The last joint of a robot arm needs a body that bends ±130° in a fork and houses the motor that twists the tool. From the point where bend and tool axes cross: the fork is 74 mm wide and its root lies 84 mm back; the bend reducer's 58 mm output (8 M3 on 34 mm) seats 31 mm to one side, and a 52 by 7 mm bearing ends 35 mm to the other. The tool reducer and its adapter (55 mm spigot, 24 mm long, 8 M3 on 62 mm) bolt on 68 mm ahead, and the 40 mm square, 100 mm long motor behind them reaches 56 mm back. Its lead outlet, 14 mm wide, reaches 25.5 mm from the tool axis on the bearing's side, 24 to 36 mm back. A small bracket for the motor's leads is held by two M3 screws, 22 mm apart, on the bearing's side. The bend drive peaks at 43 N m, and every gram hangs at full reach; 300 a year.

The motor is longer than the room ahead of the bend axis, so the body grows a tail behind it. The tail's rounded corners sweep a radius of about 79 mm and pass the fork's root with some 5 mm to spare. Both sides are faced to 35 mm from the middle, which leaves 2 mm to each cheek of the fork.

A356-T6 keeps the weight low. The body is sand-cast round one core, which hollows it for the motor and opens it at the nose and on the bearing's side.

That side opening does three jobs. The leads leave through it, the bearing is pressed into it, and a long key reaches through it to the screws that hold the bend reducer. Two small ledges inside carry the lead bracket.

The nose is bored 55 mm, 26 mm deep, so the adapter's spigot never meets the floor. Notches in the side and nose faces mark the zero positions.

The part in build123d (millimetres):

```python
"""Wrist body. Its origin is where the axes cross; the tool lies toward -x, the bearing and the cables toward +y.

Axis 5 bends the body in the fork; axis 6, with motor 6, twists the tool.
"""

import math
from functools import cache
from typing import NamedTuple
from build123d import *

DRAFT, STOCK_DRAFT, STOCK = 1.5, 1.1, 3  # on cast faces, on faces that are machined later; machining stock
LEAD = 0.5  # lead-in chamfer of turned pieces and seats
N7 = 0.025
MARK_W, MARK_RUN = 4, 16  # zero marks: notches that line up under a 4 mm key
PITCHES = {3: 0.5, 4: 0.7, 5: 0.8, 6: 1, 8: 1.25, 10: 1.5, 12: 1.75, 16: 2}  # ISO metric coarse
CLEAR = {3: 3.4, 4: 4.5, 5: 5.5, 6: 6.6, 8: 9, 10: 11, 12: 13.5, 16: 18}  # clearance holes
SINK = {3: 6.5, 4: 8, 5: 10, 6: 11, 8: 15, 10: 18, 12: 20, 16: 28}  # counterbores


class Holes(NamedTuple):
    """Like holes. Each place has its origin in the mouth and its z out of the metal."""

    places: list
    d: float
    depth: float
    kind: str = "drill"  # drill, ream, jig ream (to its floor), sink (flat floor), bore (milled), seat (bored to fit), tap (blind), tap through, slot
    pitch: float = 0  # of a fine thread
    lead: tuple = (LEAD, LEAD)  # of a seat
    run: float = 0  # of a slot, along the place's x


def spot(way, level, u=0, v=0):
    """The plane that looks along way ("+X" to "-Z") at that level; u and v are its other two coordinates."""
    k, origin, normal = "XYZ".index(way[1]), [u, v], [0, 0, 0]
    origin.insert(k, level)
    normal[k] = 1 if way[0] == "+" else -1
    return Plane(origin, x_dir=(1, 0, 0) if k else (0, 1, 0), z_dir=normal)


def spots(way, level, points):
    return [spot(way, level, *point) for point in points]


def polar(r, angle, at=(0, 0)):
    return at[0] + r * math.cos(math.radians(angle)), at[1] + r * math.sin(math.radians(angle))


def circle_of(d, count, start=0, at=(0, 0)):
    return [polar(d / 2, start + 360 * k / count, at) for k in range(count)]


def outline(corners):
    """A face through corners (u, v) or (u, v, radius)."""
    clockwise = sum(a[0] * b[1] - a[1] * b[0] for a, b in zip(corners, corners[1:] + corners[:1])) < 0
    with BuildSketch() as shape:
        Polygon(*[corner[:2] for corner in corners[:: -1 if clockwise else 1]], align=None)
        for u, v, *radius in corners:
            if radius:
                fillet(shape.vertices().sort_by_distance((u, v, 0))[0], radius[0])
    return shape.sketch


def oblong(u0, u1, v0, v1, radius=0):
    return outline([(u, v, radius)[: 3 if radius else 2] for u, v in ((u0, v0), (u1, v0), (u1, v1), (u0, v1))])


def spun(rows, plane=Plane.XY):
    """The solid that rows (r, z) or (r, z, radius) sweep about the plane's z."""
    with BuildPart() as body:
        revolve(Plane.XZ * outline(rows), axis=Axis.Z)
    return body.part.moved(plane.location)


def rod(d, start, end, plane=Plane.XY, taper=0):
    """A round from start to end along the plane's z; it narrows toward its end by taper degrees."""
    return spun([(0, start), (d / 2, start), (d / 2 - abs(end - start) * math.tan(math.radians(taper)), end), (0, end)], plane)


def drawn(sketch, plane, ahead, behind=0, edge=0, draft=DRAFT):
    """A sketch drawn with draft ahead of its plane and behind it; edge rounds the far rims."""
    with BuildPart() as body:
        for depth, back in ((behind, True), (ahead, False)):
            if depth:
                extrude(sketch, depth, taper=draft)
                if edge and depth > edge:
                    fillet(body.faces().sort_by(Axis.Z)[-1].edges(), edge)
                if back:
                    mirror(about=Plane.XY, mode=Mode.REPLACE)
    return body.part.moved(plane.location)


def roofed(solid, face, pull):
    """The solid, cut off at a face that lies along the pull, with draft to both sides of the parting."""
    for side in (1, -1):
        solid = solid.split(Plane(face.origin, z_dir=face.z_dir + Vector(pull) * side * math.tan(math.radians(STOCK_DRAFT))), Keep.BOTTOM)
    return solid


def blend(builder, solid, radius, above=-1000):
    """Adds a solid to the part that is being built, and fillets the seam above that z."""
    add(solid)
    fillet([e for e in builder.edges(Select.NEW) if e.bounding_box().max.Z > above], radius)


def pitch_of(holes):
    return holes.pitch or PITCHES[holes.d]


def pilot_of(holes):
    """Diameter and depth of the hole that is drilled before a blind thread is tapped, or a hole is reamed."""
    if holes.kind == "ream":
        return holes.d - 0.2, holes.depth + 3
    return holes.d - pitch_of(holes), holes.depth + 3 * pitch_of(holes)


def slot_room(r, run, depth):
    with BuildPart() as room:
        with BuildSketch():
            SlotCenterPoint((run / 2, 0), (0, 0), 2 * r)
        extrude(amount=-depth)
    return room.part


def cut(*patterns):
    """Drills, bores or taps each pattern in the part that is being built. Threads are plain, at the major diameter."""
    for holes in patterns:
        r, depth = holes.d / 2, holes.depth
        rows = [(r + holes.lead[0], 0), (r, -holes.lead[1])] if holes.kind == "seat" else [(r, 0)]
        rows.append((r, -depth))
        if holes.kind in ("tap", "ream"):
            core, depth = pilot_of(holes)
            rows += [(core / 2, -holes.depth), (core / 2, -depth)]
        tool = slot_room(r, holes.run, depth) if holes.kind == "slot" else spun([(0, 0), *rows, (0, -depth)])
        add([tool.moved(place.location) for place in holes.places], mode=Mode.SUBTRACT)


def passing(way, level, points, size, depth):
    """Clearance holes for screws of that size."""
    return Holes(spots(way, level, points), CLEAR[size], depth)


def sunk(way, level, points, size, depth):
    """Counterbores for screws of that size."""
    return Holes(spots(way, level, points), SINK[size], depth, "sink")


def radial_slot(way, level, r, angle, at, width, run, depth):
    start, end = (spot(way, level, *polar(radius, angle, at)) for radius in (r, r + run))
    return Holes([Plane(start.origin, end.origin - start.origin, start.z_dir)], width, depth, "slot", run=run)


def zero_mark(way, level, r, angle, at=(0, 0), depth=4):
    """A notch in a face, from that radius out through its rim."""
    return radial_slot(way, level, r, angle, at, MARK_W, MARK_RUN, depth)


BEND_UNIT = (90, 70, 58, 7)
BEND_OUTPUT_HOLES = circle_of(34, 8, 22.5)
TWIST_CASE_HOLES = circle_of(62, 8, 22.5)
BEND_MARK = (52, 120)  # radius, angle
WRIST_R, WRIST_Y, WRIST_NOSE_X, WRIST_NOSE_R = 53.5, 35, -68, 35.5
WRIST_BLOCK = [(WRIST_NOSE_X - 4, -39, 10), (77, -41, 26), (77, 41, 26), (WRIST_NOSE_X - 4, 39, 10)]  # x, z: its tail covers the axis 6 motor
WRIST_ROOM = [(-46, -31, 8), (70, -34, 20), (70, 34, 20), (-46, 31, 8)]  # x, z
WRIST_ROOM_Y, BEND_OUTPUT_Y = (-22, 26), -31
WRIST_LEAD_WAY = (12, 44, -11, 11, 4)  # x, z, corner radius: over the leads of motor 6
LEDGE, LEDGE_Y, LEDGE_GAP = [(-11, 6, 2), (11, 6, 2), (16, 36), (-16, 36)], 21.5, 16  # either side of the motor's lead outlet: x and z, underside, gap
BRACKET_SCREWS = [(-2.5, -11), (-2.5, 11)]  # in those ledges
WRIST_LEDGE_SLOT = radial_slot("+Y", WRIST_ROOM_Y[1], -12, 0, (0, 0), LEDGE_GAP, 24, 5)
WRIST_DRIVER_WAYS = sunk("+Y", WRIST_ROOM_Y[1], [(x, z) for x, z in BEND_OUTPUT_HOLES if abs(z) > abs(x)], 3, 5)
WRIST_BRACKET_TAPS = Holes(spots("+Y", WRIST_ROOM_Y[1], BRACKET_SCREWS), 3, WRIST_ROOM_Y[1] - LEDGE_Y, "tap through")
WRIST_OUTPUT_SEAT = Holes([spot("-Y", -WRIST_Y)], BEND_UNIT[2], WRIST_Y + BEND_OUTPUT_Y, "seat")
WRIST_OUTPUT_SINKS = sunk("+Y", WRIST_ROOM_Y[0] + 1, BEND_OUTPUT_HOLES, 3, 4)
WRIST_OUTPUT_HOLES = passing("-Y", BEND_OUTPUT_Y, BEND_OUTPUT_HOLES, 3, 7)
WRIST_BEARING_SEAT = Holes([spot("+Y", WRIST_Y)], 52 - N7, 7, "seat")
WRIST_BEARING_RELIEF = Holes([spot("+Y", WRIST_Y - 7)], 48, 2, "bore")
WRIST_NOSE_SEAT = Holes([spot("-X", WRIST_NOSE_X)], 55, 26, "seat")
WRIST_NOSE_TAPS = Holes(spots("-X", WRIST_NOSE_X, TWIST_CASE_HOLES), 3, 8, "tap")
TWIST_CASE_MARK = 35
WRIST_MARKS = zero_mark("+Y", WRIST_Y, *BEND_MARK), zero_mark("-X", WRIST_NOSE_X, TWIST_CASE_MARK, 90, depth=8)  # of axes 5 and 6


@cache
def wrist_blank():
    """The wrist body as cast, without its core. The mould parts on y = 0."""
    side = WRIST_Y + STOCK
    with BuildPart() as wrist:
        add(drawn(outline(WRIST_BLOCK), Plane.XZ, 33, 33, edge=7, draft=STOCK_DRAFT))
        blend(wrist, spun([(0, -side), (WRIST_R - 0.8, -side), (WRIST_R, 0), (WRIST_R - 0.8, side), (0, side)], spot("+Y", 0)), 4)
        blend(wrist, roofed(rod(2 * WRIST_NOSE_R, 30, 80, spot("-X", 0)), spot("-X", WRIST_NOSE_X - 4.5), (0, 1, 0)), 3)
    return wrist.part


@cache
def wrist_room():
    """What the core keeps free: the axis 6 motor's room, open at the nose and on the cable side."""
    with BuildPart() as room:
        extrude(Plane.XZ.offset(-WRIST_ROOM_Y[1]) * outline(WRIST_ROOM), WRIST_ROOM_Y[1] - WRIST_ROOM_Y[0])
        fillet(room.faces().filter_by(Axis.Y).edges(), 3)
        add(rod(50, 40, 75, spot("-X", 0)))
        add([rod(44, 10, 40, spot("+Y", 0)), rod(49, 10, WRIST_ROOM_Y[1] + 0.5, spot("+Y", 0))])
        extrude(Plane.XZ * oblong(*WRIST_LEAD_WAY), -WRIST_ROOM_Y[1] - 3)
        for side in (-1, 1):
            extrude(Plane.XZ.offset(-LEDGE_Y) * outline([(x, side * z, *radius) for x, z, *radius in LEDGE]), 6.5, dir=(0, 1, 0), mode=Mode.SUBTRACT)
    return room.part


with BuildPart() as wrist:
    add(wrist_blank())
    add(wrist_room(), mode=Mode.SUBTRACT)
    split(bisect_by=spot("+X", WRIST_NOSE_X))
    split(bisect_by=spot("+Y", -WRIST_Y))
    split(bisect_by=spot("-Y", WRIST_Y))
    cut(WRIST_OUTPUT_SEAT, WRIST_OUTPUT_SINKS, WRIST_OUTPUT_HOLES, WRIST_BEARING_SEAT, WRIST_BEARING_RELIEF, WRIST_NOSE_SEAT, WRIST_NOSE_TAPS, *WRIST_MARKS)
    cut(WRIST_LEDGE_SLOT, WRIST_DRIVER_WAYS, WRIST_BRACKET_TAPS)

result = wrist.part
```
